A rover's body has an open milled frame on each side, and this part covers it against dust and knocks. Six are needed a year. All positions are from the rocker pivot's centre, fore-and-aft first, then up.
- The frame is flat and has M3 threads at (±187, -4), (±35, 2), (±203, 121), (0, 121) and (±47, 225). Its lower edge is at -12, and the openings above the shaft start at 52; the panel must cover these openings, and the lower edge on either side of the pivot.
- Marker brackets share two more M3 threads at (±198, 209), with their screws passing through this part.
- A 36 mm shaft flange stands out at the pivot. Behind the 47 mm wide rocker hub there is about 8 mm of room, and the hub is already fitted when this part goes on or comes off.
- The seams between frame and end shells, up to 220 mm fore and aft, must be covered.
- A notch in the frame's top edge, 74 mm wide above 215, stays open; the deck's top is at 234.5.

Nothing here needs depth, so it is a flat 3 mm sheet of 6061, cut by laser with all its holes and anodised. At six a year there is no reason to mill it.

The rocker hub decides the shape. A round hole for the shaft would mean taking the rocker off to reach the inside. Instead an arch 54 mm wide runs in from the lower edge to 49 mm above the pivot. The panel goes in above the hub and slides down behind the rocker, 3 mm thick in an 8 mm gap, and the arch leaves 9 mm each side of the flange.

The ends reach 222 mm at their widest, past the shell seams. The top edge finishes level with the deck at 234.5 mm, with the 74 mm notch cut out. Eleven 3.4 mm holes take the M3 screws, and the corners are rounded to 2 mm.

The model, in CadQuery:

```python
"""Side panel."""

import cadquery as cq


def both(points):
    """The points and their twins across x = 0."""
    return [q for x, y in points for q in ([(x, y), (-x, y)] if x else [(x, y)])]


def closed(half):
    """A symmetric outline from its right half."""
    return [*half, *[(-x, y) for x, y in reversed(half) if x]]


CLEAR = {2: 2.4, 2.5: 2.9, 3: 3.4, 4: 4.5, 5: 5.5}
PANEL_T = 3
FRAME_FOOT = -12
NOTCH_HALF = 37
NOTCH_FLOOR = 215
PANEL_BOLTS = both([(187, -4), (35, 2), (203, 121), (0, 121), (47, 225)])
MARKER_BOLTS = both([(198, 209)])


def make_side_panel():
    top = 234.5
    arch = [(17, 49), (27, 37), (27, FRAME_FOOT - 1)]
    half = [
        *arch,
        (197, FRAME_FOOT - 1),
        (222, 32),
        (216, 217),
        (200, top),
        (NOTCH_HALF, top),
        (NOTCH_HALF, NOTCH_FLOOR),
    ]
    return (
        cq.Workplane("XY")
        .polyline(closed(half))
        .close()
        .extrude(PANEL_T)
        .edges("|Z")
        .fillet(2)
        .faces(">Z")
        .workplane(origin=(0, 0, 0))
        .pushPoints(PANEL_BOLTS + MARKER_BOLTS)
        .hole(CLEAR[3])
    )


result = make_side_panel()
```
